This block distributes the oil in an exoskeleton's pack; two a year. Datum: its front face, midway between its two screws, y left, z up.

A pump sends 14.4 L/min at 6.9 MPa, relieved at 7.8, by an M12×1.5 fitting on the left. Behind a check valve, an accumulator feeds four supply hoses. Relief and unloading valves spill the pump's side to the return, a dump valve the legs' side. Four return hoses come in, and one M16×1.5 fitting leads to the cooler. Hose ends, a pressure switch and an oil temperature switch have M8×1 threads.

In front is a 4 mm sheet with 15 mm openings at y ±10 and ±30, z −14 for supply and z 38 for return, and screw holes at y ±43, z 0.

Valves are M12×1.5 cartridges: side port 16 mm deep, seat 20, a 9 mm nose reaching 26. Solenoid coils are 27 mm across. The accumulator has the same thread and is 54 mm across, but no more than 36 mm for the first 10 mm behind the block. The check valve's head is 17 mm across flats and ends 9 mm behind the block.

Three straight galleries make the whole circuit: return at z 38, pump at z 14, legs at z −14. Each is 7 mm across, so 240 cm³/s flows at 6.2 m/s. They are drilled from the ends, and end ports not closed by plugs take the pump's line and both switches.

Every cartridge enters from the back with its nose opening into a gallery. The relief, unloading and dump valves have side ports drilled from the top, straight through the return gallery. The check valve's port is drilled from below, through the accumulator's bore, and so reaches the legs' gallery. No slanted hole is needed.

The accumulator sits at y −24. The check valve, 28 mm above it, lies under its shoulder and so goes in first. The dump valve is 44 mm to its left, which clears both bodies. The solenoid valves are 32 mm apart, for 5 mm between coils.

The block is 44 by 104 by 80 mm. 6061-T6 is enough at 7.8 MPa with walls this thick. It is milled back and front, then drilled from the ends, top and bottom.

The part in CadQuery (millimetres):

```python
"""Supply manifold."""

import math
import cadquery as cq

UP = (0, 0, 1)
DOWN = (0, 0, -1)
FORE = (1, 0, 0)
AFT = (-1, 0, 0)
STARBOARD = (0, -1, 0)
STUD = 7
SUPPLY_DEPTH = 44
SUPPLY_W = 104
SUPPLY_UNDER = -28
SUPPLY_TOP = 52
GALLERY_DEPTH, PUMP_ROW, LEG_ROW, RETURN_ROW, RETURN_OUTLET = 13, 14, -14, 38, -12
SUPPLY_VALVES = {"Check valve": (-24, PUMP_ROW), "Relief valve": (4, PUMP_ROW), "Unloading valve": (36, PUMP_ROW), "Dump valve": (20, LEG_ROW)}
ACCUMULATOR_AT = (-24, LEG_ROW)
CAVITY_STUD = 11
CAVITY_SIDE = 16
CAVITY_SEAT = 20
NOSE_D = 9
SUCTION_D = 16
SUCTION_STUD = 12
DELIVERY_D = 12
DELIVERY_STUD = 10
POWER_OUTLETS, BLOCK_SCREWS = (-30, -10, 10, 30), 43


def hole_shape(at, way, d, depth, mouth, core, core_depth):
    corners = [(0, 0), (max(mouth, d) / 2, 0)]
    if mouth > d:
        corners.append((d / 2, (mouth - d) / 2))
    corners.append((d / 2, depth))
    if core_depth > depth:
        corners += [(core / 2, depth), (core / 2, core_depth)]
    corners.append((0, core_depth + core / 2 * math.tan(math.radians(20))))
    shape = cq.Workplane("XZ").polyline(corners).close().revolve(360, (0, 0), (0, 1))
    return shape.val().moved(cq.Location(cq.Plane(origin=at, normal=way)))


def blind(at, way, d, depth):
    return hole_shape(at, way, d, depth, 0, d, depth)


def tapped(at, way, d, depth, pitch, core_depth=0):
    return hole_shape(at, way, d, depth, d + 0.6, d - pitch, core_depth or depth + 3 * pitch)


def reamed(at, way, d, depth):
    return hole_shape(at, way, d, depth, 0, d - 0.15, depth + 1.5)


def oil_port(at, way, core_depth=11):
    return tapped(at, way, 8, STUD + 1.5, pitch=1, core_depth=core_depth)


SIDE_PORT_X = CAVITY_SIDE - SUPPLY_DEPTH
SUPPLY_GALLERIES = [(-GALLERY_DEPTH, PUMP_ROW), (-GALLERY_DEPTH, LEG_ROW), (SIDE_PORT_X, RETURN_ROW)]


def make_supply_manifold():
    """Its front is x = 0. The return gallery lies on top, under it the pump's, and the legs' lowest. Each cartridge has its nose in a gallery and its flank
    in a side port: the check valve's leads down past the accumulator to the legs' gallery, the others' up to the return gallery."""
    depth, half = SUPPLY_DEPTH, SUPPLY_W / 2
    block = cq.Workplane("XY", origin=(-depth, -half, SUPPLY_UNDER)).box(depth, SUPPLY_W, SUPPLY_TOP - SUPPLY_UNDER, centered=False)

    holes = [oil_port((x, s * half, z), (0, -s, 0), half + 1) for s in (-1, 1) for x, z in SUPPLY_GALLERIES if (s, z) != (1, PUMP_ROW)]
    holes.append(tapped((-GALLERY_DEPTH, half, PUMP_ROW), STARBOARD, DELIVERY_D, DELIVERY_STUD + 2.5, pitch=1.5))
    holes.append(blind((-GALLERY_DEPTH, half - DELIVERY_STUD - 7, PUMP_ROW), STARBOARD, 7, half - DELIVERY_STUD - 6))
    for y in POWER_OUTLETS:
        holes.append(oil_port((0, y, LEG_ROW), AFT))
        holes.append(oil_port((0, y, RETURN_ROW), AFT, -SIDE_PORT_X))
    holes.append(tapped((-depth, *ACCUMULATOR_AT), FORE, 12, CAVITY_STUD + 2.5, pitch=1.5, core_depth=depth - GALLERY_DEPTH))
    holes.append(tapped((-depth, RETURN_OUTLET, RETURN_ROW), FORE, SUCTION_D, SUCTION_STUD + 2.5, pitch=1.5))
    for name, (y, z) in SUPPLY_VALVES.items():
        holes.append(tapped((-depth, y, z), FORE, 12, CAVITY_STUD + 2.5, pitch=1.5, core_depth=CAVITY_SEAT))
        holes.append(reamed((CAVITY_SEAT - depth, y, z), FORE, NOSE_D, depth - GALLERY_DEPTH - CAVITY_SEAT - 1.5))
        if name == "Check valve":
            holes.append(oil_port((SIDE_PORT_X, y, SUPPLY_UNDER), UP, z - SUPPLY_UNDER))
        else:
            holes.append(oil_port((SIDE_PORT_X, y, SUPPLY_TOP), DOWN, SUPPLY_TOP - z))
    holes += [tapped((0, s * BLOCK_SCREWS, 0), AFT, 5, 10, pitch=0.8) for s in (-1, 1)]

    return cq.Workplane(obj=block.val().cut(*holes).clean())


result = make_supply_manifold()
```
